The lid of a steam steriliser is closed by a stainless Tr24 × 3 spindle that works through a steel beam. This nut sits in the beam and takes the whole reaction, which pushes it upward: 19 kN at work, and 51 kN in the pressure test. The datum is a flat seat milled in the beam's underside. From it a 32 mm bore goes up 41 mm. At 32 mm up, a set screw from the side reaches 2.5 mm into the bore with a 5.5 mm dog. The spindle may be turned with 15 N m, and the nut must not turn with it. With the lid shut, the spindle's shoulder waits 20 mm below the seat. It has to come to a stop on the nut after 15 mm of lift. The thread is used at every cycle, with little grease, near steam. Annual quantity is 600.

Since the load pushes upward, the nut has a flange under the beam: steam presses it against its seat, and the set screw only has to stop it turning and to hold it up when the raised lid hangs on it. Phosphor bronze runs on a stainless thread without seizing, even with little grease.

The flange is 42 mm in diameter and 5 thick. Its thickness follows from the lift: the shoulder, 20 mm below the seat, must meet the nut after 15. In the pressure test its root bears 51 000 / (π × 32 × 5) = 101 MPa in shear.

The body fits the 32 mm bore and is 40 mm long. With the flange, and less the chamfers, that gives nearly 14 turns of thread, which bear 19 000 / (13.7 × 106) = 13 MPa at work.

A 5.7 mm hole, 2.5 deep, takes the dog. At 15 N m it bears 15 000 / 14.7 / (5.5 × 2.5) = 74 MPa. It stops 1.2 mm short of the thread. Turning does the rest.

The part in build123d (millimetres):

```python
"""Spindle nut."""

from math import radians, tan
from build123d import *

BEAM_UNDER = 872
NUT_D = 32
NUT_H = 40
NUT_SCREW_Z = 904
DOG_D = 5.5
DOG_IN = 2.5
LEAD = 3
LID_BOSS_Z = 838
CUP_H = 10
PAD_T = 3
SPINDLE_Z = LID_BOSS_Z - CUP_H + PAD_T
Y = Vector(0, 1, 0)
Z = Vector(0, 0, 1)


def at(point, z_dir=Z, x_dir=None):
    return Plane(origin=Vector(point), x_dir=x_dir, z_dir=z_dir).location


def turned(profile):
    """An outline of (radius, z), revolved."""
    with BuildPart() as part:
        with BuildSketch(Plane.XZ):
            Polygon(*profile, align=None)
        revolve(axis=Axis.Z)
    return part.part


def holes(places, d, depth=None, way=Z):
    """Drills the piece in hand from points on a face that looks along way."""
    with Locations(*[at(p, way) for p in places]):
        Cylinder(d / 2, 2 * (depth or 4), mode=Mode.SUBTRACT)


THREAD_D, THREAD_TIP, THREAD_DEPTH = 24, 1.1, 1.75  # Tr24 x 3 to ISO 2904: width of the groove's floor, depth
NUT_PHASE = (SPINDLE_Z - BEAM_UNDER + LEAD / 2) % LEAD
NUT_R, NUT_CORE, NUT_FLANGE = NUT_D / 2 - 0.025, (THREAD_D - LEAD) / 2, 5
SPINDLE_NUT = [(20.5, -NUT_FLANGE), (21, 0.5 - NUT_FLANGE), (21, 0), (NUT_R, 0), (NUT_R, NUT_H - 1.5), (NUT_D / 2 - 0.5, NUT_H)]
NUT_BORE = [(NUT_CORE + 2, NUT_H), (NUT_CORE, NUT_H - 2), (NUT_CORE, 2 - NUT_FLANGE), (NUT_CORE + 2, -NUT_FLANGE)]


def cut_helix(floor, outward, start, turns):
    """Cuts the piece in hand with a trapezoidal groove that opens outward (1) or inward (-1) from the radius floor."""
    deep = THREAD_DEPTH + 0.5
    side = [(floor, THREAD_TIP / 2), (floor + outward * deep, THREAD_TIP / 2 + deep * tan(radians(15)))]
    section = Face(Wire.make_polygon([(r, 0, -z) for r, z in side] + [(r, 0, z) for r, z in side[::-1]]))
    groove = Solid.sweep(section, Edge.make_helix(LEAD, LEAD, floor), is_frenet=True)
    for k in range(turns):
        add(Pos(0, 0, start + k * LEAD) * groove, mode=Mode.SUBTRACT)


with BuildPart() as part:
    add(Rot(0, 0, 90) * turned(SPINDLE_NUT + NUT_BORE))
    cut_helix(NUT_CORE + THREAD_DEPTH, -1, NUT_PHASE - 3 * LEAD, 17)
    holes([(0, -NUT_R, NUT_SCREW_Z - BEAM_UNDER)], DOG_D + 0.2, DOG_IN, Y)

result = part.part
```
